- Hand lever of a draw latch on an outdoor box. It pulls a wire loop tight over the lid and must stay shut by itself.
- Datum: the rivet's axis; x away from the box's side, z towards the lid (mm).
- Rivet 3 mm, through a box lug 20 wide that reaches x 5.3 and z -6.5. The lug's outer back corner is rounded at 4, so that the loop's wire ends can swing round it; its front curves in from x 5.3, z 6 to x -1.2, z 12.
- A stop on the box, with its face at x 5.5, runs back to z -19.
- The loop's bar sits on the lid at x -8.2, z 19, behind a hook 4 high. Its 2 mm wire ends hook into this lever from both sides.
- The loop pulls up to 150 N. Opening must slacken it enough to clear the hook.
- 40,000 a year.

Staying shut is a matter of where the loop's eyes sit. At x 0.8, z -8.5 they lie 18° past the line from the lid's hook to the rivet, so the loop's pull turns the lever onto its stop. Lifted by 105°, the lever brings the eyes about 6 mm nearer to the hook, enough to clear its 4 mm.

The lever is a channel stamped from 1.2 mm stainless 304 and bent at an inner radius of one thickness. Its cheeks stand 20.6 mm apart, 0.3 mm clear of the lug on each side. Each cheek carries 75 N, which on the wire's eye is 75 / (2 x 1.2) = 31 MPa.

The web starts at z -6.8, just behind the lug, and rests on the stop. When the lever is open, the web's front edge meets the lug and ends the swing. A 17 mm wide tail, bent out by 18°, lets a finger get behind it.

The part in FreeCAD (millimetres):

```python
"""Latch lever. A channel about its pivot; shut, its web lies on the box's stop; open, the web's front edge meets the lug."""

from math import cos, radians, sin, tan
import FreeCAD as App
import Part
from FreeCAD import Vector

HEIGHT = 350
PLAY = 0.3
KNUCKLE = 20
EYE = (0.8, -8.5)
RIVET_D = 3
LEVER_T = 1.2
LEVER_REACH = 5.5
LEVER_EAR = 3.3
LEVER_WIDTH = KNUCKLE + 2 * (PLAY + LEVER_T)
WEB_START, CHEEK_END, TAIL_START, TAIL, TAIL_WIDTH, TAIL_ANGLE = 6.8, 19, 21, 5, 17, 18
WIRE = 2
PIVOT_PLAY = 0.2


def cross_hole(x, z, d):
    return Part.makeCylinder(d / 2, HEIGHT, Vector(x, -HEIGHT / 2, z), Vector(0, 1, 0))


def channel_block(reach, width, r):
    """A block from the ears' edge to reach, its two upright edges there rounded."""
    block = Part.makeBox(LEVER_EAR + reach, width, CHEEK_END - WEB_START,
                         Vector(-LEVER_EAR, -width / 2, -CHEEK_END))
    corners = [e for e in block.Edges
               if e.BoundBox.ZLength > 1 and abs(e.CenterOfMass.x - reach) < 1e-3]
    return block.makeFillet(r, corners)


web, cheek = LEVER_REACH + LEVER_T / 2, (LEVER_WIDTH - LEVER_T) / 2
half = LEVER_T / 2
channel = channel_block(LEVER_REACH + LEVER_T, LEVER_WIDTH, 2 * LEVER_T).cut(
    channel_block(LEVER_REACH, LEVER_WIDTH - 2 * LEVER_T, LEVER_T))

# The tail, bent out from the web
angle = radians(TAIL_ANGLE)
tip = Vector(web + TAIL * sin(angle), 0, -TAIL_START - TAIL * cos(angle))
across = Vector(half * cos(angle), 0, half * sin(angle))
inner = Vector(web + half, 0, -TAIL_START + half * tan(angle / 2))
outer = Vector(web - half, 0, -TAIL_START - half * tan(angle / 2))
start = Vector(web - half, 0, -CHEEK_END)
profile = Part.makePolygon([start, Vector(web + half, 0, -CHEEK_END), inner,
                            tip + across, tip - across, outer, start])
tail = Part.Face(profile).extrude(Vector(0, TAIL_WIDTH, 0))
tail.translate(Vector(0, -TAIL_WIDTH / 2, 0))
for corner, r in ((inner, LEVER_T), (outer, 2 * LEVER_T)):
    bend = [e for e in tail.Edges if e.CenterOfMass.distanceToPoint(corner) < 1e-3]
    tail = tail.makeFillet(r, bend)

# The ears about the pivot
left, right = Vector(-LEVER_EAR, 0, 0), Vector(LEVER_EAR, 0, 0)
down = Vector(0, 0, -WEB_START)
arc = Part.Arc(left, Vector(0, 0, LEVER_EAR), right).toShape()
sides = Part.makePolygon([right, right + down, left + down, left])
ear = Part.Face(Part.Wire([arc] + sides.Edges)).extrude(Vector(0, LEVER_T, 0))
ears = [ear.translated(Vector(0, y - half, 0)) for y in (-cheek, cheek)]

lever = channel.multiFuse([tail] + ears).removeSplitter()
lever = lever.cut(cross_hole(0, 0, RIVET_D + PIVOT_PLAY))
lever = lever.cut(cross_hole(*EYE, WIRE + PIVOT_PLAY))

result = lever
Part.show(result)
```
